This beam carries both wings through the fuselage. Datum: its middle, on its own axis; x runs along the wing.

It is clamped to a frame behind it by four M12 bolts, fore and aft, at x = 60 and 170 each side. M12 bolts through plates above and below stand at x = 190 each side. The swept outer spars meet its axis at x = 700 each side and need 14 mm of clearance there. They are joined by spigots inside the beam, each held by an M12 bolt, fore and aft, at x = 611. Two parachute lugs close round it, one each side, between x = 15 and 23.

The wing leaves 48 mm above and below the axis. With the wing's rotors at peak, the bending moment at x = 190 is 4.9 kN m. Keep it cheap: we make six a year.

Six a year doesn't pay for a machined beam, so this is a stock 6061 box section, sawn to 1,372 mm and drilled. The straight, hollow form also takes the joining spigots at its ends.

The section is 60 wide, 80 high and 6 thick. It stands upright because the load is vertical, and stays 8 mm inside the room above and below. The worst place is x = 190, where bolts pierce top and bottom. The net modulus there is 27,400 mm³, so 4.9 kN m gives about 180 MPa, against a yield of about 276.

The four frame bolts would crush a hollow box. Each therefore has a 20.25 mm hole in the front wall for a sleeve that bears on the rear wall, which has only 12.5 mm. The two upright bolts at x = 190 have no sleeve. Tightened to the 40 kN or so that is usual for an M12, they would bend the top and bottom walls past yield, just where the beam is worst loaded. They work in shear and need no such clamping, so they have lock nuts, run down only until the plates are held snug, and never to full torque. A note at their holes in the program says so. The spigots' bolts cross at mid-height, where bending stress is lowest.

CAD program (CadQuery, mm):

```python
"""Centre spar."""

import cadquery as cq

BOND = 0.1
DRAG_BOLT_X = 190
SPAR_KINK = 700
SPAR_SWEEP = 19.5
SPAR_STEP = 950
SPAR_TO = 2458
CENTRE_SPAR, ROOT_SPAR, TIP_SPAR = (60, 80, 6), (60, 70, 3), (60, 40, 3)  # box sections: width, height, wall
SPIGOTS = {"knee": (CENTRE_SPAR, ROOT_SPAR, SPAR_SWEEP, 14, 150, (40, 44)), "step": (ROOT_SPAR, TIP_SPAR, 0, 0.5, 100, (44, 25))}
SPAR_BOLT_X, SLEEVES = (-170, -60, 60, 170), {"centre": (12, 20), "canard": (8, 14), "tail": (6, 12)}  # the bolt and the sleeve of each spar
TUBE = (30, 25, 2.5)
HINGE_RIB_T = 6
ELEVATOR_TIP = 1082
TAIL_BOLT_X = {"stub": 36, "tail": 22}
CANARD_Z = -395
CANARD_SPAR = (50, 25, 2.5)
CANARD_SPAR_HALF = 812
CANARD_BOLT_X = 58
ARM_X = 76
PYLONS = {"canard": (770, 660, CANARD_Z, 700), "inner": (1240, 2775, 0, 800), "middle": (2105, 2340, 0, 800), "tip": (2970, 1900, 0, 800)}
CHEEK_X = 33
CLEARANCE = {3: 3.4, 4: 4.5, 6: 6.6, 8: 8.4, 10: 10.5, 12: 12.5}


def box_tube(size, start, end):
    """A length of rectangular tube along x; size is its width along y, its height and its wall."""
    width, height, wall = size
    return (
        cq.Workplane("YZ", origin=(start, 0, 0))
        .rect(width, height)
        .rect(width - 2 * wall, height - 2 * wall)
        .extrude(end - start)
    )


def spigot_bolt(name):
    """From a spigot's middle to the bolt in each arm."""
    _, _, _, gap, arm, _ = SPIGOTS[name]
    return round(gap + arm / 2)


CENTRE_SPAR_HALF, TAIL_SPAR_HALF = SPAR_KINK - SPIGOTS["knee"][3], ELEVATOR_TIP + HINGE_RIB_T - 0.5
SPARS = {"centre": (CENTRE_SPAR, -CENTRE_SPAR_HALF, CENTRE_SPAR_HALF, [k * (SPAR_KINK - spigot_bolt("knee")) for k in (1, -1)], SPAR_BOLT_X),
         "root": (ROOT_SPAR, SPIGOTS["knee"][3] + BOND, SPAR_STEP - SPIGOTS["step"][3], [spigot_bolt("knee"), SPAR_STEP - spigot_bolt("step")], ()),
         "tip": (TIP_SPAR, SPAR_STEP + SPIGOTS["step"][3] + BOND, SPAR_TO, [SPAR_STEP + spigot_bolt("step")], ()),
         "canard": (CANARD_SPAR, -CANARD_SPAR_HALF, CANARD_SPAR_HALF, [], (-CANARD_BOLT_X, CANARD_BOLT_X)),
         "tail": (TUBE, -TAIL_SPAR_HALF, TAIL_SPAR_HALF, [], (-TAIL_BOLT_X["tail"], TAIL_BOLT_X["tail"]))}
SADDLE_X = {"root": ARM_X - CHEEK_X, "pylon": PYLONS["canard"][0]}
UPRIGHT_BOLTS = {"centre": (12, [DRAG_BOLT_X]), "canard": (6, SADDLE_X.values())}  # the bolt, and its places on each side


def upright_holes(name):
    """(x, diameter), from top to bottom."""
    bolt, places = UPRIGHT_BOLTS.get(name, (0, ()))
    return [(k * x, CLEARANCE[bolt]) for x in places for k in (1, -1)]


def spar_holes(name):
    """(x, diameter, depth from the front face): a sleeve passes the front wall and bears on the back one, so that its bolt can't crush the box."""
    box, _, _, through, sleeved = SPARS[name]
    bolt, sleeve = SLEEVES.get(name, SLEEVES["centre"])
    return [(x, CLEARANCE[bolt], box[0]) for x in (*through, *sleeved)] + [(x, sleeve + 0.25, box[0] / 2) for x in sleeved]


name = "centre"

box, start, end, _, _ = SPARS[name]
spar = box_tube(box, start, end)
for x, d, depth in spar_holes(name):
    spar = spar.cut(cq.Workplane("XZ", origin=(x, box[0] / 2, 0)).circle(d / 2).extrude(depth))
# no sleeves here: fit lock nuts, run down only until the plates are snug; full torque would bend the walls past yield
for x, d in upright_holes(name):
    spar = spar.cut(cq.Workplane("XY", origin=(x, 0, -box[1] / 2)).circle(d / 2).extrude(box[1]))

result = spar
```
